- Stands on a swing arm's lever, takes a ram's push through a roller and holds a return spring's hook.
- Datum: the flat pad it stands on, 34 mm wide, with an M12 thread 12 mm deep.

- Roller: 36 mm outside, 28 mm high, its lower face at 68 mm. It turns on a dry bush of 20 mm bore, 25 mm long.
- Spring hook: 7 mm wire, centred at 34 mm, pulling up to 1.1 kN. It must swivel as the arm swings.
- Roller force: up to 3.1 kN, against the spring's pull.
- Outdoors, without grease.
- Yearly need: 300.

Everything here turns or swivels about one axis, so the post is a turned piece with a 12.5 mm bore for one long M12 bolt into the pad's thread. C45 gives the journal a firm surface, and zinc plating protects it where no grease will.

From the pad up:
- a 30 mm body, which gives a wide foot against tipping;
- a groove 25 mm across and 8 mm wide at 30 to 38 mm, so the 7 mm hook stays at its height and swivels;
- a shoulder at 68 mm that carries the roller;
- a 20 mm journal, 28.4 mm long. The bolt's 30 mm washer clamps on its end and leaves the 28 mm roller 0.4 mm of play.

The bolt, of class 8.8, clamps with about 40 kN, and every section carries that as well as the bending. At the groove's lower end the roller force gives about 161 N m, and the 25 mm ring with its 12.5 mm bore sees 112 MPa from bending and 109 MPa from the clamp, 221 MPa together. The weakest section is the journal's root: 43 N m gives only 65 MPa there, but the clamp gives 209 MPa, together 274 MPa in compression. Normalised C45 of this size yields at about 305 MPa, so the post holds, with 10% to spare. Repeated landings vary only the bending, which is low for C45.

The foot's edge starts to lift at about 175 N m. The ram normally pushes two such posts together, which gives each 127 N m. Its full force on one gives up to 254 N m: the edge then lifts, but the post would tip only at about 580 N m.

The model, in build123d:

```python
"""Lever post. One long bolt clamps it to the pad; the return spring's hook swivels in its groove.

z is measured from the ground, so the pad's face lies at z = 190.
"""

from build123d import *

LEAD_IN = 0.5
AXLE_HOLE = 12.5
PLATE_T = 10  # the lever's plate, under the pad
YOKE_Z = 168
POST_D = 30
POST_JOURNAL = 20
SPRING_Z = 224
LEVER_PAD = (34, 68, 12)
LEVER_POST = [YOKE_Z + PLATE_T + LEVER_PAD[2], (POST_D, SPRING_Z - 4), (25, SPRING_Z + 4), (POST_D, 258), (POST_JOURNAL, 286.4)]


def outline(corners, plane=Plane.XY):
    """A face through the corners, rounded where a corner has a radius."""
    face = Face(Wire.make_polygon([c[:2] for c in corners]))
    for x, y, radius in (c for c in corners if len(c) == 3):
        face = face.fillet_2d(radius, [face.vertices().sort_by_distance((x, y, 0))[0]])
    return plane * (face if face.normal_at().Z > 0 else -face)


def stepped(steps, way):
    """(radius, z) along a stepped outside (way 1) or bore (way -1); open edges have a lead-in, those of grooves do not."""
    sizes, ends = [way * step[0] / 2 for step in steps[1:]], [steps[0], *(step[1] for step in steps[1:])]
    groove = [0 < k < len(sizes) - 1 and sizes[k - 1] == sizes[k + 1] > r for k, r in enumerate(sizes)]
    points = []
    for k, r in enumerate(sizes):
        lead = (*steps[k + 1], LEAD_IN)[2]
        for z, beside, inward in ((ends[k], k - 1, 1), (ends[k + 1], k + 1, -1)):
            free = not 0 <= beside < len(sizes) or (r - sizes[beside] > LEAD_IN and not groove[beside])
            slight = not free and 0 < r - sizes[beside] <= LEAD_IN
            points += [(abs(r - lead), z), (abs(r), z + inward * lead)][::inward] if free and r else [(abs(r), z + inward * slight)]
    return list(dict.fromkeys((round(r, 6), z) for r, z in points))


def turned(outside, bore=0):
    """Half section of a turned piece; bore is a diameter or a list of steps."""
    top = outside[-1][1]
    bore = bore if isinstance(bore, list) else [outside[0], (bore, top)]
    return outline(stepped(outside, 1) + stepped(bore + [(0, top)] * (bore[-1][1] < top), -1)[::-1], Plane.XZ)


with BuildPart() as p:
    revolve(turned(LEVER_POST, AXLE_HOLE), Axis.Z)

result = p.part
```
